We need the piece that joins a plate gripper to a robot's tool flange. Datum: the flange's face and axis, z toward the robot.

- Flange: 100 mm across, with a 50 mm recess 6 mm deep, six M8 threads evenly spaced on an 80 mm circle, the first 30° from the x axis, and an 8 mm pin hole at (-40, 0), 13 mm deep.
- Gripper cheek: an upright plate against y = 95, held by five M8 screws at x = -60, -30, 0, 30 and 60, 10 mm from the flange's face.
- Camera: it hangs on the far side, with M5 threads at x = 0 and 60, y = -124 and -100.

Cheek, magnet and workpiece weigh 15 kg, centred 200 mm out. Allow for 2 g in any direction. The gripper must go back in the same place after removal. It works beside a welding torch, and every gram counts as payload. 800 per year.

Threads in the edge decide the thickness. The five M8 screws enter the plate's side at mid-height, and 20 mm leaves 6 mm of metal above and below each. The hanging 15 kg at 2 g gives 15 × 19.6 × 0.19 = 56 N m about that joint. With a 10 mm lever, each screw takes about 1.1 kN, which is little for M8.

It is milled from 6061-T6 block in three set-ups: light, easily threaded and stiff at this thickness. The outline, 150 × 230 mm, reaches from the cheek to just beyond the camera's screws.

A spigot 5 mm high fits the flange's recess with 0.04 mm of play, and an 8 mm hole takes the pin that sets the angle. Together they bring the gripper back to its place. The six flange screws are counterbored 9 mm from the tool side, so their heads lie below the surface. The camera's screws pass right through. A 14 mm slot also goes through the plate beside the flange screws.

CAD program (FreeCAD, mm):

```python
"""Tool plate."""

import math

import FreeCAD as App
import Part
from FreeCAD import Vector

LEAD_IN = 0.8
SLIP = 0.04
PITCH = {3: 0.5, 4: 0.7, 5: 0.8, 6: 1, 8: 1.25, 10: 1.5, 12: 1.75, 16: 2, 20: 2.5}
CLEARANCE = {3: 3.4, 4: 4.5, 5: 5.5, 6: 6.6, 8: 9, 10: 11, 12: 13.5, 16: 18}
COUNTERBORE = {3: 6.5, 4: 8, 5: 10, 6: 11, 8: 14.5, 10: 17.5, 12: 20, 16: 32}


class Screws:
    """A screw pattern on a joint face: thread, length, what is clamped, the places, and the thickness of a hardened washer under each head."""

    def __init__(self, m, length, grip, spots, washer=0):
        self.m = m
        self.length = length
        self.grip = grip
        self.spots = spots
        self.washer = washer

    @property
    def thread(self):
        return math.ceil(self.length - self.grip - self.washer + 1.6 * PITCH[self.m])

    @property
    def drilled(self):
        return self.thread + 2 * PITCH[self.m]


def polar(r, angle):
    return r * math.cos(math.radians(angle)), r * math.sin(math.radians(angle))


def ring(d, count, start=0):
    return tuple(polar(d / 2, start + 360 * k / count) for k in range(count))


def grid(xs, ys):
    return tuple((x, y) for x in xs for y in ys)


class WRIST_REDUCER:
    dowel_spot = (40, 0)


class DOWEL:  # each is shut in between blind holes
    d = 8
    seat = 8


class FLANGE:  # ISO 9409-1-80-6-M8
    recess = (50, 6)
    tool_screws = Screws(8, 25, 11, ring(80, 6, 30))


class TOOL_PLATE:
    x = (-75, 75)
    y = (-135, 95)
    t = 20
    corner = 8
    spigot = 5
    slot = ((-60, -25), (-60, 50))
    slot_r = 7


class CHEEK:  # along x, and downward
    screws = Screws(8, 35, 20, grid(range(-60, 61, 30), (10,)))


class CAMERA:
    screws = Screws(5, 30, 20, grid((0, 60), (-124, -100)))


def far(y):
    return App.Placement(Vector(0, y, 0), App.Rotation(Vector(1, 0, 0), -90))


def top(z):
    return App.Placement(Vector(0, 0, z), App.Rotation())


def under(z):
    return App.Placement(Vector(0, 0, z), App.Rotation(Vector(1, 0, 0), 180))


CHEEK_FACE = far(TOOL_PLATE.y[1])


def holes(plane, spots, tool):
    return [tool.transformed((plane * App.Placement(Vector(x, y, 0), App.Rotation())).toMatrix()) for x, y in spots]


def drilled(plane, spots, d, depth):
    return holes(plane, spots, Part.makeCylinder(d / 2, depth, Vector(0, 0, -depth)))


def tapped(plane, screws):
    """Threads behind a joint face, blind with the drill's run-out and point."""
    r, core = screws.m / 2, tap_drill(screws.m) / 2
    thread = Part.makeCylinder(r, screws.thread, Vector(0, 0, -screws.thread))
    run_out = Part.makeCylinder(core, screws.drilled - screws.thread, Vector(0, 0, -screws.drilled))
    point = Part.makeCone(0, core, 0.6 * core, Vector(0, 0, -screws.drilled - 0.6 * core))
    return holes(plane, screws.spots, thread.fuse(run_out).fuse(point))


def tap_drill(m):
    return round(m - PITCH[m] + 0.001, 1)


def cleared(plane, screws, sink=0):
    """Clearance holes ahead of a joint face, counterbored so far above the heads' seats."""
    r, wide = CLEARANCE[screws.m] / 2, COUNTERBORE[screws.m] / 2
    tool = Part.makeCylinder(r, screws.grip)
    if sink:
        tool = tool.fuse(Part.makeCylinder(wide, sink, Vector(0, 0, screws.grip)))
    return holes(plane, screws.spots, tool)


def tool_slot_outline(z):
    (x, y0), (_, y1) = TOOL_PLATE.slot
    r = TOOL_PLATE.slot_r
    edges = [
        Part.LineSegment(Vector(x + r, y0, z), Vector(x + r, y1, z)).toShape(),
        Part.Arc(Vector(x + r, y1, z), Vector(x, y1 + r, z), Vector(x - r, y1, z)).toShape(),
        Part.LineSegment(Vector(x - r, y1, z), Vector(x - r, y0, z)).toShape(),
        Part.Arc(Vector(x - r, y0, z), Vector(x, y0 - r, z), Vector(x + r, y0, z)).toShape(),
    ]
    return Part.Face(Part.Wire(edges))


TOOL_DOWEL_AT = (-WRIST_REDUCER.dowel_spot[0], 0)

p = TOOL_PLATE
plate = Part.makeBox(p.x[1] - p.x[0], p.y[1] - p.y[0], p.t, Vector(p.x[0], p.y[0], -p.t))
plate = plate.makeFillet(p.corner, [e for e in plate.Edges if e.BoundBox.ZLength > p.t / 2])

spigot = Part.makeCylinder((FLANGE.recess[0] - SLIP) / 2, p.spigot + 2, Vector(0, 0, -2))
spigot = spigot.makeChamfer(LEAD_IN, [e for e in spigot.Edges if e.CenterOfMass.z > p.spigot - 0.01])
plate = plate.fuse(spigot).removeSplitter()

tools = cleared(under(0), FLANGE.tool_screws, sink=p.t - FLANGE.tool_screws.grip)
tools += cleared(top(-p.t), CAMERA.screws)
tools += drilled(top(0), (TOOL_DOWEL_AT,), DOWEL.d, DOWEL.seat)
tools.append(tool_slot_outline(-p.t).extrude(Vector(0, 0, p.t)))
tools += tapped(CHEEK_FACE, CHEEK.screws)

result = plate.cut(tools).removeSplitter()
Part.show(result)
```
